At the north pole of a clock's glass globe, a 4.5 mm hole passes through a 0.46 mm metal cap and the 2 mm glass wall under it. The globe's outside radius is 39 mm. This small part closes off the raw edge of that hole and keeps the cap centred while the cement sets.

Requirements:
- It enters from outside and reaches through both layers.
- It covers the hole's edge all round.
- It stands no more than 2 mm above the cap, where it is seen from close by.
- The glass must not be stressed by a tight fit.
- It turns with the globe, once a day, and carries no load.
- The yearly need is 1,000 pieces, with a gilt look.

This is a plain flanged bush, turned from free-machining brass bar and gilded.

The spigot is 4.4 mm in the 4.5 mm holes. That leaves 0.05 mm a side: loose enough for glass and cement, close enough to centre the cap. It is 3 mm long, so it passes the 2.46 mm of cap and glass and ends about half a millimetre inside.

The flange is 6.5 mm across and 0.8 mm thick. It covers the hole's edge by 1 mm all round and stays well under the 2 mm limit. The outer edges have small chamfers. A 1.6 mm bore runs right through.

The part in FreeCAD (millimetres):

```python
"""Pole bush."""

import FreeCAD as App
import Part
from FreeCAD import Vector

POLE_HOLES = (8, 4.5)

sleeve = Part.makeCylinder((POLE_HOLES[1] - 0.1) / 2, 3, Vector(0, 0, -3))
flange = Part.makeCylinder(6.5 / 2, 0.8)
bush = sleeve.fuse(flange).removeSplitter()

end_edges = [
    e
    for e in bush.Edges
    if abs(e.CenterOfMass.z + 3) < 1e-4 or abs(e.CenterOfMass.z - 0.8) < 1e-4
]
bush = bush.makeChamfer(0.2, end_edges)

bush = bush.cut(Part.makeCylinder(1.6 / 2, 5.8, Vector(0, 0, -4)))

result = bush
Part.show(result)
```
